This upright carries a backgauge's lifting slide. Datum: middle of its foot, z up, y = 0 in the blocks' mounting plane, slide in front.
- Four size 20 guide blocks, 44 wide: x = ±54, z = 273.5 and 359.5; M5 threads on 32 × 36; grease ports 30.5 below their middles.
- Behind: a drive plate, M6 at x = ±51, z = 47 and 62, 8 mm dowels at x = ±65, z = 54.5. Its nose, 58 wide, reaches through the middle at z = 39.5 to 69.5.
- Also behind: a sheet cover, M4 at x = ±54, z = 360.5.
- Through the middle: a belt drive 51 wide at z = 20, and a nut bracket 56 wide whose top rises to z = 345.5. Two rubber buffers, 15 high, must stop it 6 mm later.
- Side plates against both edges, 161 apart; a base plate below.
- Two M12 × 1 switches at z = 19 and 223, 71 from the middle, on the left or the right.

The finger pushes 500 N rearward at z = 656, 82 from the middle, on the side away from the switches. Keep the moving arm light. 400 a year.

Belt and nut bracket pass through the middle, so the upright is an arch. Its slot is 62 wide, 3 mm clear of the bracket on each side and 2 mm clear of the drive plate's nose. It ends at z = 366.5: 345.5, plus 6 of free travel, plus the 15 mm buffers. A 32 mm crossbar closes it and holds the buffers.

It is milled from thicker 6061-T6 plate to 18.5, and to 21 at the blocks' shoulder, for low weight. The legs are weakest at the lower switch holes. Even without the side plates' help, 500 × 637 N·mm on 4280 mm³ gives 74 MPa for a push in the middle. The push is 82 mm off it and the legs' middles are 111.5 apart, so the nearer leg may carry 0.5 + 82 / 111.5 = 1.24 times the load. On its own 2140 mm³ that gives 185 MPa, still below the 240 MPa at which 6061-T6 yields.

The blocks' seat is cut last, together with a 2.5 mm shoulder along one edge that lines up two of the blocks. Their screws come from behind, in counterbores, and 10 mm holes let a grease gun through.

Switch threads on both sides make one frame serve left and right towers. The foot has four M6 threads and two 8 mm dowels. The dowels go only 8 deep, so that their holes end below the switch threads.

CAD program (CadQuery, mm):

```python
"""Tower frame."""

import math
import cadquery as cq

R_RANGE = (-84, 116)
TRIP = 2  # from the end of a stroke to its limit switch
OVERRUN = {"R": 6}  # and to its buffers: room for 10 ms of delay and a stop from full speed at peak torque
PITCH = {4: 0.7, 6: 1}
CLEAR = {5: 5.5, 6: 6.6}
COUNTERBORE = {5: 10}
GUIDES = {  # profile rails and their blocks
    20: dict(wide=44, long=77.5, steel=50.5, holes=(36, 32)),
}
SEAL_T = 3
SHOULDER = 2.5  # of the faces that rails and blocks are pushed against
BUFFER_H = 15
PRESS, SLIP = 0.02, 0.02  # a dowel's hole is reamed this much under in the piece that keeps it, and over in the one that comes off
DOWEL_TRAVEL = 1  # the second dowel of a pair finds a slot
TOWER_BASE_Z, TOWER_BASE_T = 404, 18.5
TOWER_Z = TOWER_BASE_Z + TOWER_BASE_T
FRAME_T, FRAME_HALF, FRAME_TOP, SLOT_HALF = 18.5, 80.5, 821, 31
FRAME_FOOT_XS, FRAME_DOWEL_X = (-56, -40, 40, 56), 70
FRAME_DOWEL_GRIP = 8  # the dowels' holes end below the threads of the lower R switch
SIDE_SCREW_ZS = (500, 600, 735, 782)
R_RAIL_X = 54
R_BLOCK_ZS = (696, 782)
DRIVE_Z = 462
DRIVE_T = 30
DRIVE_SCREWS, DRIVE_DOWELS = [(s * 51, z) for s in (-1, 1) for z in (-7.5, 7.5)], [(-65, 0), (65, 0)]  # from the middle of its edge
HOOD_TAB_Z = 783
SLIDE_Z = TOWER_Z + BUFFER_H + OVERRUN["R"] - R_RANGE[0]
R_SWITCH_X, R_SWITCH_ZS = 71, (SLIDE_Z + R_RANGE[0] - TRIP, SLIDE_Z + R_RANGE[1] + TRIP)  # the slide covers the lower one and uncovers the upper one
R_NUT_Z = 612
R_BRACKET = (56, 40)
SLOT_TOP = R_NUT_Z + R_BRACKET[1] + R_RANGE[1] + OVERRUN["R"] + BUFFER_H
R_TOP_BUFFERS = [(s * 17, 10.5) for s in (-1, 1)]


def around(pattern, *centres):
    return [(u + cu, v + cv) for cu, cv in centres for u, v in pattern]


def corners(du, dv):
    return [(su * du / 2, sv * dv / 2) for su in (-1, 1) for sv in (-1, 1)]


def core(size):
    return math.ceil(10 * (size - PITCH[size]) - 0.01) / 10


def stepped(body, plane, points, d, depth, drill, drill_depth):
    """Blind holes of diameter d, drilled deeper with a smaller drill that leaves its point."""
    profile = [
        (0, 0),
        (d / 2, 0),
        (d / 2, -depth),
        (drill / 2, -depth),
        (drill / 2, -drill_depth),
        (0, -drill_depth - 0.3 * drill),
    ]
    tool = cq.Workplane("XZ").polyline(profile).close().revolve(360, (0, 0, 0), (0, 1, 0)).val()
    return body.copyWorkplane(plane).pushPoints(points).cutEach(lambda loc: tool.moved(loc), True)


def tapped(body, plane, points, size, depth):
    """Blind threads, drilled three pitches deeper."""
    return stepped(body, plane, points, size, depth, core(size), depth + 3 * PITCH[size])


def dowelled(body, plane, points, size, grip):
    """Blind reamed holes that grip their dowels."""
    return stepped(body, plane, points, size - PRESS, grip, size - 0.2, grip + 0.5)


R_BLOCK_GRIP = 11
R_BLOCKS = [(s * R_RAIL_X, z) for s in (-1, 1) for z in R_BLOCK_ZS]
R_BLOCK_SCREWS = around(corners(*GUIDES[20]["holes"][::-1]), *R_BLOCKS)
DRIVE_MID = DRIVE_Z + DRIVE_T / 2
BLOCK_PORT = {size: (g["steel"] + g["long"]) / 4 - SEAL_T / 2 for size, g in GUIDES.items()}  # from a block's middle to that of its return cap


def make_tower_frame():
    """An arch that carries the four R blocks; belt and nut pass between its legs. Here y = 0 is its rear face; the blocks' mounting plane lies at y = 18.5."""
    top = FRAME_TOP - TOWER_Z

    # the rear and side planes take heights in the machine's frame
    rear = cq.Workplane("XZ", origin=(0, 0, -TOWER_Z))
    right = cq.Workplane("YZ", origin=(FRAME_HALF, FRAME_T / 2, -TOWER_Z))
    left = cq.Workplane("ZY", origin=(-FRAME_HALF, FRAME_T / 2, -TOWER_Z))
    foot = cq.Workplane(cq.Plane((0, FRAME_T / 2, 0), (1, 0, 0), (0, 0, -1)))
    head = cq.Workplane("XY", origin=(0, 0, top))

    slot = (
        cq.Workplane("XY")
        .box(2 * SLOT_HALF, FRAME_T, SLOT_TOP - TOWER_Z, centered=(True, False, False))
        .edges("|Y and >Z")
        .fillet(3.5)
    )
    frame = (
        cq.Workplane("XY")
        .box(2 * FRAME_HALF, FRAME_T, top, centered=(True, False, False))
        .cut(slot)
    )

    # shoulder of two blocks
    shoulder_x = R_RAIL_X + GUIDES[20]["wide"] / 2
    shoulder_z = R_BLOCK_ZS[0] - GUIDES[20]["steel"] / 2 - TOWER_Z
    frame = frame.union(
        cq.Workplane("XY", origin=(shoulder_x, FRAME_T, shoulder_z))
        .box(FRAME_HALF - shoulder_x, SHOULDER, top - shoulder_z, centered=False)
    )

    frame = (
        frame.copyWorkplane(rear)
        .pushPoints(R_BLOCK_SCREWS)
        .cboreHole(CLEAR[5], COUNTERBORE[5], FRAME_T - R_BLOCK_GRIP)
        .copyWorkplane(rear)
        .pushPoints(around(R_BLOCKS, (0, -BLOCK_PORT[20])))
        .hole(10)  # for a grease gun
        .copyWorkplane(rear)
        .pushPoints(around(DRIVE_SCREWS, (0, DRIVE_MID)))
        .hole(CLEAR[6])
    )

    # what slips over a pair of dowels: a reamed hole, and a close slot that points at it
    round_dowel, slot_dowel = around(DRIVE_DOWELS, (0, DRIVE_MID))
    frame = (
        frame.copyWorkplane(rear)
        .pushPoints([round_dowel])
        .hole(8 + SLIP)
        .copyWorkplane(rear)
        .pushPoints([slot_dowel])
        .slot2D(DOWEL_TRAVEL + 8 + SLIP, 8 + SLIP)
        .cutBlind(-FRAME_T)
    )

    frame = (
        frame.copyWorkplane(rear)
        .pushPoints([(s * R_SWITCH_X, z) for s in (-1, 1) for z in R_SWITCH_ZS])
        .hole(12)  # M12 x 1
    )
    frame = tapped(frame, rear, [(s * R_RAIL_X, HOOD_TAB_Z) for s in (-1, 1)], 4, 10)
    frame = tapped(frame, foot, [(x, 0) for x in FRAME_FOOT_XS], 6, 15)
    frame = dowelled(frame, foot, [(s * FRAME_DOWEL_X, 0) for s in (-1, 1)], 8, FRAME_DOWEL_GRIP)
    frame = frame.copyWorkplane(head).pushPoints(R_TOP_BUFFERS).hole(6, FRAME_TOP - SLOT_TOP)
    frame = tapped(frame, right, [(0, z) for z in SIDE_SCREW_ZS], 6, 14)
    frame = tapped(frame, left, [(z, 0) for z in SIDE_SCREW_ZS], 6, 14)
    return frame


result = make_tower_frame()
```
